The front castor of a floor-cleaning robot is much lower than its chassis, and something has to bridge the gap. The same piece anchors the links that guide the brush deck.

Take the chassis underside and the castor's swivel axis as datum. The castor's 68 x 98 mm top plate lies 109 mm down, with four M8 holes at 50 mm along the robot and 78 mm across. Two 9.525 mm link shafts run crosswise 36 mm behind the axis, 36 and 84 mm down. The links measure 117 mm over their bushes and need 1 mm of play each side.

The castor pushes up with 800 N over bumps. With the deck lifted, the shafts pull in opposite directions with 500 N each. It gets wet daily. Quantity: 1,500 a year.

A deep U does both jobs: its floor takes the castor, and its two walls take the shafts. I cut it from 4.76 mm mild steel and bend it twice, at a 6 mm inside radius.

The walls stand 119 mm apart inside, which is the links' 117 mm plus the play. The piece is 85 mm long. That covers the castor's screws in front and leaves 9 mm of metal behind the shaft holes, which are 9.8 mm for the 9.525 mm shafts.

Half of the 800 N bends the floor between a wall and the nearer screws: 400 N x 23 mm = 9 N m. Across the two 9 mm holes, 67 mm of floor is left, so the stress is about 36 MPa.

One tab on the top of each wall locates the piece in the chassis for welding. Powder coat follows, against the wet.

The part in CadQuery (millimetres):

```python
"""Castor cradle. It carries the castor, and the front ends of the deck's links.

The origin lies on the floor, with z up and x toward the robot's rear: the chassis underside is at z = 204.24, and the castor's swivel axis at x = -298, y = 0.
"""

import cadquery as cq

PLATE = 4.76
PLATE_R = 6
CLEAR = {3: 3.4, 4: 4.5, 5: 5.5, 6: 6.6, 8: 9}
TAB = 14
TAB_DEPTH = 2.5
FOOT_Z = 209
UNDER_Z = FOOT_Z - PLATE
SWIVEL_X = -298
CASTOR_TOP = 95
CASTOR_BOLT = (25, 39)
LINK_X = -262
LINK_ZS = (120, 168)
LINK_Y, SIDE_PLAY = 57.5, 1  # outside of the links, and the play on each side of a pivot between bent or welded walls
SHAFT_HOLE = 9.8
CRADLE_Y = LINK_Y + 1 + SIDE_PLAY


def trough(half_width, bottom, radius):
    """A block as long as the cradle, up to the chassis, with its two lower edges rounded."""
    start, end = SWIVEL_X - 35, LINK_X + 14
    return (
        cq.Workplane("XY", origin=(start, 0, bottom))
        .box(end - start, 2 * half_width, UNDER_Z - bottom, centered=(False, True, False))
        .edges("|X and <Z")
        .fillet(radius)
    )


outer = CRADLE_Y + PLATE
cradle = trough(outer, CASTOR_TOP, PLATE_R + PLATE).cut(trough(CRADLE_Y, CASTOR_TOP + PLATE, PLATE_R))

tabs = (
    cq.Workplane("XY", origin=(SWIVEL_X, 0, UNDER_Z))
    .rarray(1, 2 * CRADLE_Y + PLATE, 1, 2)
    .rect(TAB, PLATE)
    .extrude(TAB_DEPTH)
)
shaft_holes = (
    cq.Workplane("XZ")
    .pushPoints([(LINK_X, z) for z in LINK_ZS])
    .circle(SHAFT_HOLE / 2)
    .extrude(70, both=True)
)
castor_holes = (
    cq.Workplane("XY", origin=(SWIVEL_X, 0, CASTOR_TOP - 1))
    .rarray(2 * CASTOR_BOLT[0], 2 * CASTOR_BOLT[1], 2, 2)
    .circle(CLEAR[8] / 2)
    .extrude(PLATE + 2)
)

result = cradle.union(tabs).cut(shaft_holes).cut(castor_holes)
```
